Please design the long member of a bolt cutter's handle, between its forged head and the rubber grip.

Datum: the centre of its upper end, 19.8 mm from the tool's centre line when the handles are closed. There it must leave the head at 7.5° outward.

- Head: a solid spigot, 11.45 mm across, reaches 45 mm inside; the collar behind it is 16.5 mm across. The joint is welded.
- Grip: a sleeve with a 15 mm rubber bore that stretches by about 1 mm and covers the last 82 mm.
- Over that length the axis must stay between 35 and 52 mm from the centre line, so that fingers have room and the tool stays narrow.
- Lower end: at most 320 mm from the datum.

The hand pushes inward with 555 N, 260 mm from the datum. Both handles take the same piece, so 60,000 a year. It will be hardened together with the head, and it works outdoors.

The hand's moment is greatest at the head: 555 N × 260 mm = 144 N m. A 16 × 2.5 mm tube, reamed there to 11.5 mm, sees 144,000 / 295 = 490 MPa even if the spigot takes nothing. Mild steel would yield, so the tube is 42CrMo4, hardened with its head to 40 HRC.

A straight tube would be 59 mm from the centre line at its end, outside the 52 mm allowed. One bend of 6.5°, 167.5 mm down, turns it nearly parallel and puts the grip 43 to 45 mm out. The bend's radius is 100 mm, about six diameters, so it bends in one stroke while soft.

Below the bend, 120 mm stays straight for the grip and the bender's clamp. The mouth is reamed 47 mm deep, 2 mm more than the spigot, so the spigot cannot bottom before the welding gap is set. The handle is powder-coated after hardening.

The part in CadQuery (millimetres):

```python
"""Handle tube."""

import math

import cadquery as cq

SPIGOT_L = 45
TUBE_D, TUBE_UPPER, TUBE_LOWER, TUBE_BEND, TUBE_BEND_R = 16, 167.5, 120, 6.5, 100
TUBE_WALL, SOCKET_D, SOCKET_L = 2.5, 11.5, SPIGOT_L + 2  # its mouth is reamed H7 for the spigot


def tube_path():
    bend = math.radians(TUBE_BEND)
    return (
        cq.Workplane("XY")
        .lineTo(0, -TUBE_UPPER)
        .tangentArcPoint((-TUBE_BEND_R * (1 - math.cos(bend)), -TUBE_BEND_R * math.sin(bend)))
        .polarLine(TUBE_LOWER, -90 - TUBE_BEND)
    )


tube = (
    cq.Workplane("XZ")
    .circle(TUBE_D / 2)
    .circle(TUBE_D / 2 - TUBE_WALL)
    .sweep(tube_path())
)
socket = cq.Workplane("XZ").circle(SOCKET_D / 2).extrude(SOCKET_L)

result = tube.cut(socket)
```
